- Rear half of a two-finger gripper's body; the front half meets it at z 0. Origin: tool flange centre, y toward the fingertips, mm.
- Adapter: a disc up to y 12, then a tongue 23.9 wide and 16 thick up to y 35, with cross holes at y 18.5 and 29.
- Gear motor on the centre line: 22 across, y 56 to 108; flange 28 square, y 98 to 104; thrust up to 700 N.
- Motor driver, 24 x 13 x 8, between tongue and motor.
- Finger links swing 52° outward on 4 x 30 pins at (±27, 124) and (±11, 148). They reach 7.2 from z 0. Up to 560 N a pivot, shared by both halves.
- Yoke with the spindle's nut: slides on the centre line between y 111 and 137. Its middle is 12.4 wide and reaches 7.3 from z 0.
- Cable socket, M8 x 0.5, 9 long, in the left side at y 62, z -9.
- The front half has 3.4 holes at (±21, 46) and (±24, 100).
- 50 a year.

Everything inside can be reached from the parting face, so the half is milled from 6061 plate with pockets and pivot holes cut in one set-up. It is 21 thick, 56 wide at the neck and 74 at the head.

The motor's flange sits in a groove 6.08 wide and takes the thrust. Half of 700 N on about 145 mm² is under 3 MPa. The groove is 34 long for a 28 flange, so the cutter's round corners stay clear of the square ones.

From y 108 on, the half is cut back by 7.4 and open at the sides, where the links swing. The yoke slides there too, 0.1 clear of the floor. The pivot holes are blind and 8.2 deep, so the closed body traps the pins. Each pin bears with 280 / (4 x 7.6) = 9 MPa.

The driver's pocket is 17 deep and leaves a 4 wall. The socket's thread opens into it, so the leads need no channel. M3 and M5 threads take the screws from the front.

The part in build123d (millimetres):

```python
"""Gripper back."""

import math
from build123d import *

M8_SOCKET = (8, 0.5, 9)  # the fixing thread of an M8 panel connector: diameter, pitch, length
ADAPTER_T, TONGUE, TONGUE_SCREWS = 12, (24, 16, 35), ((0, 18.5), (0, 29))
GRIP_T, GRIP_END, GRIP_NECK_W, GRIP_HEAD_W, GRIP_FLARE = 42, 157, 56, 74, (78, 110)
GRIP_SCREWS = ((-21, 46), (21, 46), (-24, 100), (24, 100))
GRIP_MOTOR_D = 22
GRIP_MOTOR_Z = (56, 108)
DRIVE_PIVOT = (27, 124)
GUIDE_PIVOT = (11, 148)
LINK_T = 3
LINK_GAP = 8.4
PIN_D = 4
GRIP_SOCKET_AT = (62, -9)
GRIP_FLANGE = 28
GRIP_FLANGE_Z = (98, 104)
LINK_ROOM = LINK_GAP / 2 + LINK_T + 0.2
PITCH = {2: 0.4, 2.5: 0.45, 3: 0.5, 4: 0.7, 5: 0.8, 6: 1, 8: 1.25, 10: 1.5, 12: 1.75}
CLEAR = {2.5: 2.9, 3: 3.4, 4: 4.5, 5: 5.5, 6: 6.6, 8: 9, 10: 11, 12: 13}
CORE = {2: 1.6, 2.5: 2.05, 3: 2.5, 4: 3.3, 5: 4.2, 6: 5, 8: 6.8, 10: 8.5, 12: 10.2}
RUN_OUT = 3  # pitches that a blind hole is drilled past its thread
CUT, CENTRE = Mode.SUBTRACT, ((0, 0),)
ON_END = (Align.CENTER, Align.CENTER, Align.MIN)
X_WAY = Plane.YZ


def corners(x, y):
    return [(x, y), (-x, y), (-x, -y), (x, -y)]


def rod(d, z0, z1, at=CENTRE, on=Plane.XY, mode=Mode.ADD):
    with Locations(*[on.location * Pos(x, y, min(z0, z1)) for x, y in at]):
        Cylinder(d / 2, abs(z1 - z0), align=ON_END, mode=mode)


def bore(d, z0, z1, at=CENTRE, on=Plane.XY):
    rod(d, z0, z1, at, on, CUT)


def tapped(m, mouth, end, at=CENTRE, on=Plane.XY):
    """A blind thread from mouth to end, with the tap drill's run-out behind it."""
    bore(m, mouth, end, at, on)
    bore(CORE[m], end, end + math.copysign(RUN_OUT * PITCH[m], end - mouth), at, on)


def outline(points, plane=Plane.XY):
    """A face from corners (x, y) or (x, y, radius)."""
    with BuildSketch(plane) as sketch:
        Polygon(*[p[:2] for p in points], align=None)
        for x, y, radius in (p for p in points if len(p) == 3 and p[2]):
            fillet(sketch.vertices().sort_by_distance((x, y, 0))[0], radius)
    return sketch.sketch


def prism(points, z0, z1, on=Plane.XY, mode=Mode.ADD):
    extrude(outline(points, on.offset(z0)), z1 - z0, dir=on.z_dir, mode=mode)


def slab(w, h, r, z0, z1, at=CENTRE, on=Plane.XY, mode=Mode.ADD):
    for cx, cy in at:
        prism([(cx + x, cy + y, r) for x, y in corners(w / 2, h / 2)], z0, z1, on, mode)


def one(builder):
    """The builder's single solid."""
    return builder.part.solid()


def mirrored(half):
    return [*half, *[(-p[0], *p[1:]) for p in half[::-1]]]


GRIP_OUTLINE = mirrored([(GRIP_NECK_W / 2, ADAPTER_T, 4), (GRIP_NECK_W / 2, GRIP_FLARE[0], 40), (GRIP_HEAD_W / 2, GRIP_FLARE[1], 30), (GRIP_HEAD_W / 2, GRIP_END - 22, 20), (GRIP_HEAD_W / 2 - 12, GRIP_END, 8)])
GRIP_PIVOTS = [(side * x, y) for x, y in (DRIVE_PIVOT, GUIDE_PIVOT) for side in (1, -1)]
GRIP_POCKETS = [(-TONGUE[0] / 2, TONGUE[0] / 2, 0, TONGUE[2] + 3.5, TONGUE[1] / 2), (-15, 15, TONGUE[2] + 6, GRIP_MOTOR_Z[0] + 14, 17),
                (-GRIP_MOTOR_D / 2 - 0.05, GRIP_MOTOR_D / 2 + 0.05, GRIP_MOTOR_Z[0], GRIP_MOTOR_Z[1] + 4, GRIP_MOTOR_D / 2 + 0.05), (-50, 50, GRIP_MOTOR_Z[1], 180, LINK_ROOM)]
GRIP_GROOVE = (GRIP_FLANGE + 6, GRIP_FLANGE_Z[1] - GRIP_FLANGE_Z[0] + 0.08, 2.7)
front = False

with BuildPart() as shell:
    prism(GRIP_OUTLINE, -GRIP_T / 2, 0)
    fillet(shell.faces().sort_by(Axis.Z)[0].edges(), 3)
    for x0, x1, y0, y1, depth in GRIP_POCKETS:
        slab(x1 - x0, y1 - y0, 3.5, -depth, 0, [((x0 + x1) / 2, (y0 + y1) / 2)], mode=CUT)
    slab(*GRIP_GROOVE, -GRIP_FLANGE / 2 - 0.05, 0, [(0, sum(GRIP_FLANGE_Z) / 2)], mode=CUT)  # takes the motor's flange, and so the spindle's thrust and torque
    bore(PIN_D + 0.04, -LINK_ROOM - 8.2, -LINK_ROOM, GRIP_PIVOTS)
    if front:
        for m, at in ((3, GRIP_SCREWS), (5, TONGUE_SCREWS)):
            bore(CLEAR[m], -GRIP_T / 2, 0, at)
            bore(1.5 * m + 1.5, -GRIP_T / 2, -GRIP_T / 2 + m + 0.5, at)
    else:
        tapped(3, 0, -9, GRIP_SCREWS)
        bore(5, -GRIP_T / 2, 0, TONGUE_SCREWS)
        bore(M8_SOCKET[0], -GRIP_NECK_W / 2, -14, [GRIP_SOCKET_AT], X_WAY)  # M8 x 0.5 for the cable's socket

result = one(shell)
```
